A flat lithium pouch cell, 62 x 18 x 5 mm and 12.5 g, hangs under the top plate of a folding quadcopter, and this part holds it. Positions count from the cell's middle, positive toward the end where the cell slides in, and depths from the floor of a recess in the laminate plate. The recess is 25.1 mm wide and runs from -33.4 to +29 mm. The cell lies 1.2 mm below its floor, against a foam pad that presses with 3.5 N and lets the cell swell. Its two leads and their plug pass out at the negative end. Folded propeller blades pass 7.8 mm below the floor as far as +16 mm; beyond that there is 12 mm of room. Learners change the cell with their fingers, and it must not slip out in a hard landing. Production is 1,000 a year, and tooling should stay simple.

The cell slides lengthwise through two closed hoops, each 8 mm long at its foot, which carry its weight. Their walls are 1.1 mm, so the hoops end 1.2 + 5 + 1.1 = 7.3 mm below the recess floor and clear the blades by 0.5 mm. Side play is 0.25 mm, and splayed cheeks guide the cell in.

The holder is moulded in ABS, which bonds well along its rails and end bar. The mould needs no slides: blades on one half reach between the rails to form the hoops' tunnels, and the faces where the halves shut on each other lean 4°.

Two corner posts stop the cell, with a 12 mm gap for leads and plug. At the other end a 13 mm wide tongue carries a square barb, 2 mm high, which can't cam out. Pressing its tab bends about 18 mm of tongue by 2 mm: 1.5 x 1.1 x 2 / 18.3² = 1 % strain, at an estimated 2.5 N.

The part in CadQuery (millimetres):

```python
"""Cell holder. Built with its bonded face on z = 0; it hangs the other way up. The cell slides in lengthwise through two closed hoops."""

from math import radians, tan
import cadquery as cq

POCKET_R = 2
DRAFT = 0.5
CELL_L = 62
CELL_W = 18
CELL_T = 5
CELL_END_PLAY = 0.2
CELL_SIDE_PLAY = 0.25
CELL_HEADROOM = 1.2
HOLDER_WALL, HOLDER_R, RAIL_W = 1.1, 0.4, 2
HOOP_XS, HOOP_L, HOOP_LEAD = (-14, 10), 8, 0.4  # along the cell, from its middle
SHUT_OFF = 4  # the hoops' ends and the latch's sides lean, as the mould's halves shut on each other there
FLARE_L, FLARE_W = 6, 2  # the mouth's splayed cheeks
STOP_L, STOP_H, LEAD_GAP = 3, 5.5, 12  # corner posts, between which the leads and their plug pass
TONGUE_W, BARB_H, BARB_LAND, LEAD_ANGLE, TAB_DROP = 13, 2, 0.5, 35, 1.4
HOLDER_IN = CELL_W / 2 + CELL_SIDE_PLAY
HOLDER_OUT = HOLDER_IN + HOLDER_WALL
HOLDER_W = 2 * (HOLDER_OUT + FLARE_W)
FLOOR_Z = CELL_HEADROOM + CELL_T
STOP_X, BARB_X = -CELL_L / 2 - CELL_END_PLAY, CELL_L / 2 + CELL_END_PLAY
MOUTH_X = HOOP_XS[1] + HOOP_L / 2


def across_holder(half_width, height, radius):
    """The section of a hoop, or of the room inside it: drafted sides, rounded where they meet the floor."""
    top = half_width - height * tan(radians(DRAFT))
    return (
        cq.Sketch()
        .polygon([(-half_width, 0), (half_width, 0), (top, height), (-top, height), (-half_width, 0)])
        .vertices(">Y")
        .fillet(radius)
        .reset()
    )


def drafted(x0, x1, width):
    """A block over the holder's whole height, between x0 and x1 at its foot, with the lean of a shut-off all round."""
    return (
        cq.Workplane("XY")
        .moveTo((x0 + x1) / 2, 0)
        .rect(x1 - x0, width)
        .extrude(2 * FLOOR_Z, taper=SHUT_OFF)
    )


def tongue_face():
    """The latch's inner face as x and z: along the cell, up the square barb, and down the lead-in to the release tab."""
    crest = FLOOR_Z - BARB_H
    tip = BARB_X + BARB_LAND + (BARB_H + TAB_DROP) / tan(radians(LEAD_ANGLE))
    return [(MOUTH_X - HOLDER_WALL, FLOOR_Z), (BARB_X, FLOOR_Z), (BARB_X, crest), (BARB_X + BARB_LAND, crest), (tip, FLOOR_Z + TAB_DROP)]


def tongue_wide(*profile):
    strip = cq.Workplane("XZ").polyline(profile).close().extrude(TONGUE_W, both=True)
    return strip.intersect(drafted(0, CELL_L, TONGUE_W))


def tongue():
    """The latch. Its square barb can't cam out; a finger presses the tab until it is clear with 2.5 N, at 1 % strain."""
    face, back = tongue_face(), FLOOR_Z + HOLDER_WALL
    (root, _), (tip, drop) = face[0], face[-1]
    knee = tip - TAB_DROP / tan(radians(LEAD_ANGLE))
    return tongue_wide((root, back), *face, (tip, drop + HOLDER_WALL), (knee, back))


def hoop_room(x):
    """The tunnel through a hoop; the inner one has a lead-in, and the outer one the tongue."""
    start, end = x - HOOP_L / 2, x + HOOP_L / 2
    section = across_holder(HOLDER_IN, FLOOR_Z, HOLDER_R)
    room = cq.Workplane("YZ", origin=(start, 0, 0)).placeSketch(section).extrude(HOOP_L)
    if end < MOUTH_X:
        wide = across_holder(HOLDER_IN + HOOP_LEAD, FLOOR_Z + HOOP_LEAD, HOLDER_R)
        lead_in = (
            cq.Workplane("YZ", origin=(end - 3 * HOOP_LEAD, 0, 0))
            .placeSketch(section, wide.moved(cq.Location((0, 0, 3 * HOOP_LEAD), (1, 0, 0), -SHUT_OFF)))
            .loft()
        )
        room = room.union(lead_in)
    return room


bar = STOP_X - RAIL_W

# end bar and rails
rails = (
    cq.Workplane("XY")
    .moveTo((STOP_X + MOUTH_X) / 2, 0)
    .rect(MOUTH_X - STOP_X, 2 * (HOLDER_IN + RAIL_W))
    .extrude(HOLDER_WALL)
)
opening = (
    cq.Workplane("XY")
    .moveTo(STOP_X + CELL_L / 2, 0)
    .rect(CELL_L, 2 * HOLDER_IN)
    .extrude(HOLDER_WALL)
)
holder = (
    cq.Workplane("XY")
    .moveTo(bar + RAIL_W / 2 + POCKET_R, 0)
    .rect(RAIL_W + 2 * POCKET_R, HOLDER_W)
    .extrude(HOLDER_WALL)
    .edges("|Z")
    .fillet(POCKET_R)
    .union(rails)
    .cut(opening)
)

# corner posts
post = (
    cq.Workplane("XY")
    .polyline([
        (STOP_X - HOLDER_WALL, LEAD_GAP / 2),
        (STOP_X, LEAD_GAP / 2),
        (STOP_X, HOLDER_IN),
        (STOP_X + STOP_L, HOLDER_IN),
        (STOP_X + STOP_L, HOLDER_OUT),
        (STOP_X - HOLDER_WALL, HOLDER_OUT),
    ])
    .close()
    .extrude(STOP_H, taper=DRAFT)
)
holder = holder.union(post).union(post.mirror("XZ"))

# splayed cheeks
cheek = (
    cq.Workplane("XY")
    .polyline([
        (MOUTH_X - HOLDER_WALL, HOLDER_IN),
        (MOUTH_X, HOLDER_IN),
        (MOUTH_X + FLARE_L, HOLDER_IN + FLARE_W),
        (MOUTH_X + FLARE_L, HOLDER_OUT + FLARE_W),
        (MOUTH_X - HOLDER_WALL, HOLDER_OUT),
    ])
    .close()
    .extrude(FLOOR_Z - HOLDER_R, taper=DRAFT)
)
holder = holder.union(cheek).union(cheek.mirror("XZ"))

# hoops and latch
for x in HOOP_XS:
    hoop = (
        cq.Workplane("YZ", origin=(x, 0, 0))
        .placeSketch(across_holder(HOLDER_OUT, FLOOR_Z + HOLDER_WALL, HOLDER_R + HOLDER_WALL))
        .extrude(HOOP_L, both=True)
        .intersect(drafted(x - HOOP_L / 2, x + HOOP_L / 2, HOLDER_W))
    )
    holder = holder.union(hoop).cut(hoop_room(x))
holder = holder.union(tongue())

result = holder
```
